Background: a data module is taken out of an underwater vehicle after every dive. It stands above the camera, on a support that this brief asks for.

Requirements:

- Datum: the middle of the support's underside.
- Below: four posts with M4 threads, at 32 mm fore and aft and 46 mm to each side.
- Above: the module, 76 x 68 mm and 0.6 kg. Its ears are 104 mm wide, 24 mm long and 5 mm thick, and are held by two M4 thumb screws, 10 mm long, 44 mm to each side.
- The module must sit flat, so nothing may stand up from the top face.
- Shocks of 5 g; flooded with sea water.
- 25 a year.

Everything here lies in one plane, so a flat plate does the work. It is cut by laser from 4.76 mm aluminium 6061-T6, then drilled and tapped in a jig and hard anodised against the sea water.

The thickness comes from the screws. A thumb screw reaches 5 mm past the module's ear, and the plate gives it nearly seven turns of M4. The four screws into the posts are countersunk, to leave the top flat, and still have about 2.5 mm of metal under the cone. The load hardly matters: 0.6 kg at 5 g is 30 N.

The plate is 80 x 108 mm with R6 corners, which covers the posts and the module's ears. It has a 40 mm square window in the middle.

CAD program (FreeCAD, mm):

```python
"""Shelf."""

import FreeCAD as App
import Part
from FreeCAD import Vector

PLATE_THIN = 4.76
KEEL_RAIL_Y = 46
CAMERA_SCREW_X = 32
SHELF_L = 80
SHELF_W = 108
CLEAR = {2: 2.4, 3: 3.4, 4: 4.5, 5: 5.5, 6: 6.6, 8: 9}  # ISO 273 medium


def rounded_plate(length, width, radius):
    plate = Part.makeBox(length, width, PLATE_THIN, Vector(-length / 2, -width / 2, 0))
    corners = [e for e in plate.Edges if e.BoundBox.ZLength > PLATE_THIN / 2]
    return plate.makeFillet(radius, corners)


def clear(spots, m):
    """Countersunk clearance holes through the plate, with the heads at the top."""
    r, top = CLEAR[m] / 2, round(2.24 * m, 2) / 2
    sink = top - r
    holes = []
    for spot in spots:
        holes.append(Part.makeCylinder(r, PLATE_THIN, spot))
        holes.append(Part.makeCone(r, top, sink, spot + Vector(0, 0, PLATE_THIN - sink)))
    return holes


def tapped(spots, m):
    """Tapped holes through the plate, at the thread's nominal diameter."""
    return [Part.makeCylinder(m / 2, PLATE_THIN, spot) for spot in spots]


POST_SPOTS = [Vector(s * CAMERA_SCREW_X, t * KEEL_RAIL_Y, 0) for s in (-1, 1) for t in (-1, 1)]
STORE_SPOTS = [Vector(0, s * (KEEL_RAIL_Y - 2), 0) for s in (-1, 1)]
SHELF_HOLES = clear(POST_SPOTS, 4) + tapped(STORE_SPOTS, 4)

p = rounded_plate(SHELF_L, SHELF_W, 6)
p = p.cut(rounded_plate(SHELF_L / 2, SHELF_L / 2, 6))
for hole in SHELF_HOLES:
    p = p.cut(hole)

result = p.removeSplitter()
Part.show(result)
```
